Under a concrete hopper, a 160 mm drain hole must be shut by hand and opened for washing out. The hole is in a flat seat that slopes up toward the rear at 16°. Along the slope, an M20 pivot bolt stands 150 mm behind the hole's centre, and an M12 clamping bolt 60 mm behind the pivot. A disc spring under the pivot bolt's head keeps the door on its seat. The hopper's rear face is about 390 mm behind the pivot, and the crew must work the door from behind it. The swing is 75°, and the clamping bolt should end it both ways. Wet concrete stands up to 0.75 m above the hole. Sixty a year.

The concrete presses with about 18 kPa, or 0.36 kN over the hole. On the 150 mm lever that bends 12 mm plate at the pivot with roughly 20 MPa, so S355 of that thickness stays flat and leaves plenty for knocks and scraping.

Blade and handle are one laser-cut piece. The blade is 190 mm wide with 90 mm corner radii, and laps the hole by 15 mm. A curved slot, 12.5 mm wide on a 60 mm radius, runs round the M12 bolt. Its ends stop the door shut and at 75°, and the same bolt clamps it. When open, the blade's edge still covers a sliver of the hole about 6 mm deep.

The 44 mm wide handle is bent down by 16°, 170 mm behind the pivot. That cancels the seat's slope, so the handle runs level under the hopper and stands out about 170 mm behind it, where a hand can reach it.

The part in FreeCAD (millimetres):

```python
"""Drain door. Swings about the origin; the curved slot's ends are its stops, and the bolt in it clamps it shut."""

import FreeCAD as App
import Part
from FreeCAD import Vector
from math import cos, radians, sin, tan


def polar(radius, angle, at=(0, 0)):
    return at[0] + radius * cos(radians(angle)), at[1] + radius * sin(radians(angle))


UP = Vector(0, 0, 1)
LEFT = Vector(0, 1, 0)
FLOOR_SLOPE = 16
DRAIN_ARM = 150
DRAIN_SWING = 75
DRAIN_T = 12
DRAIN_STOP = 60


def outline(*corners):
    """A face through corners (u, v) or (u, v, radius)."""
    points, ends, edges = [Vector(c[0], c[1], 0) for c in corners], [], []
    for k, (corner, p) in enumerate(zip(corners, points)):
        r = corner[2] if len(corner) > 2 else 0
        if not r:
            ends.append((p, None, p))
            continue
        u, v = (points[k - 1] - p).normalize(), (points[(k + 1) % len(points)] - p).normalize()
        half = u.getAngle(v) / 2
        ends.append((p + u * (r / tan(half)), p + (u + v).normalize() * (r / sin(half) - r), p + v * (r / tan(half))))
    for (start, middle, end), following in zip(ends, ends[1:] + ends[:1]):
        if middle is not None:
            edges.append(Part.Arc(start, middle, end).toShape())
        if (following[0] - end).Length > 1e-6:
            edges.append(Part.LineSegment(end, following[0]).toShape())
    return Part.Face(Part.Wire(edges))


def folded(line, thickness, radius):
    """The section of a bent sheet: the metal lies left of the line, and radius is the inside of each bend."""
    points = [Vector(p[0], p[1], 0) for p in line]
    ways, near, far = [(b - a).normalize() for a, b in zip(points, points[1:])], [], []
    for k, p in enumerate(points):
        u, v = ways[max(k - 1, 0)], ways[min(k, len(ways) - 1)]
        turn, shift = u.cross(v).z, (u + v) * (thickness / (1 + u.dot(v)))
        near.append((p.x, p.y, 0 if abs(turn) < 1e-9 else radius + thickness * (turn > 0)))
        far.append((p.x - shift.y, p.y + shift.x, 0 if abs(turn) < 1e-9 else radius + thickness * (turn < 0)))
    return outline(*near, *far[::-1])


def along_y(face, start, end):
    """Extrudes a sketch in (x, z)."""
    placed = face.transformed(App.Placement(LEFT * start, App.Rotation(Vector(1, 0, 0), 90)).toMatrix())
    return placed.extrude(LEFT * (end - start))


def along_z(face, start, end):
    """Extrudes a sketch in (x, y)."""
    return face.translated(UP * start).extrude(UP * (end - start))


def arc(*spots):
    """An arc through three spots (x, y)."""
    return Part.Arc(*[Vector(x, y, 0) for x, y in spots]).toShape()


def slot_arc(radius, start, end, width):
    """A round-ended slot about the origin, with its end centres at the angles start and end."""
    r, middle = width / 2, (start + end) / 2
    outer, inner = radius + r, radius - r
    return Part.Face(Part.Wire([
        arc(polar(outer, start), polar(outer, middle), polar(outer, end)),
        arc(polar(outer, end), polar(r, end + 90, polar(radius, end)), polar(inner, end)),
        arc(polar(inner, end), polar(inner, middle), polar(inner, start)),
        arc(polar(inner, start), polar(r, start - 90, polar(radius, start)), polar(outer, start)),
    ]))


shape = outline((-DRAIN_ARM - 95, -95, 90), (DRAIN_STOP + 30, -95, 60), (DRAIN_STOP + 60, -22, 30), (700, -22), (700, 22), (60, 22, 60), (-DRAIN_ARM + 40, 95, 90), (-DRAIN_ARM - 95, 95, 90))
door = along_y(folded([(-300, 0), (170, 0), polar(400, -FLOOR_SLOPE, (170, 0))], DRAIN_T, 25), -100, 100)
door = door.common(along_z(shape, -200, DRAIN_T))
door = door.cut(Part.makeCylinder(20.5 / 2, DRAIN_T))
slot = slot_arc(DRAIN_STOP, 0.25 - DRAIN_SWING, -0.25, 12.5)
door = door.cut(along_z(slot, 0, DRAIN_T))

result = door
Part.show(result)
```
